- Softens the contact when a robot's joint runs to the end of its travel.
- 1800 a year, six to each robot.
- It is fixed to a steel plate of 33 × 32 × 2 mm with 3 mm corners. Datum: the plate's back, z = 0.
- Two M5 button-head screws go through the plate at x = ±9 mm. Their heads are 9.5 mm across and 2.75 mm high, and must seat on the steel.
- The moving lug must meet the bumper's face at z = 8 mm, as this sets the joint's last degree.
- Up to 36 kN if the strongest joint is driven in at full torque. A bumper may be replaced after that.
- Oil mist and grease.

Grease and oil rule out natural rubber, so I choose nitrile. It is compression moulded onto the plate, which spares a gluing step and holds the block to size.

The plate takes 2 of the 8 mm, which leaves 6 mm of rubber. The block follows the plate's outline for the largest area, and its sides lean in by 2° so that it leaves the mould. Two 10.5 mm holes run down to the steel. They clear the heads by 0.5 mm all round, and in the mould their pins shut on the plate. The heads then lie 8 − 2 − 2.75 = 3.25 mm below the face, so ordinary contact never reaches them.

At 36 kN the rubber's face sees at least 36,000 / 850 = 42 MPa. That crushes it until the lug meets the screw heads. The joint is still stopped, and the bumper is changed.

CAD program (CadQuery, mm):

```python
"""Bumper. Rubber, moulded onto the bumper plate; the screws clamp the plate, and their heads lie 3.25 mm under the rubber's face."""

import cadquery as cq

BUMPER, BUMPER_PLATE, BUMPER_SCREWS = (33, 32, 8), 2, 18

result = (
    cq.Workplane("XY", origin=(0, 0, BUMPER_PLATE))
    .placeSketch(cq.Sketch().rect(*BUMPER[:2]).vertices().fillet(3))
    .extrude(BUMPER[2] - BUMPER_PLATE, taper=2)
    .faces(">Z")
    .workplane(origin=(0, 0, 0))
    .rarray(BUMPER_SCREWS, 1, 2, 1)
    .hole(10.5)
)
```
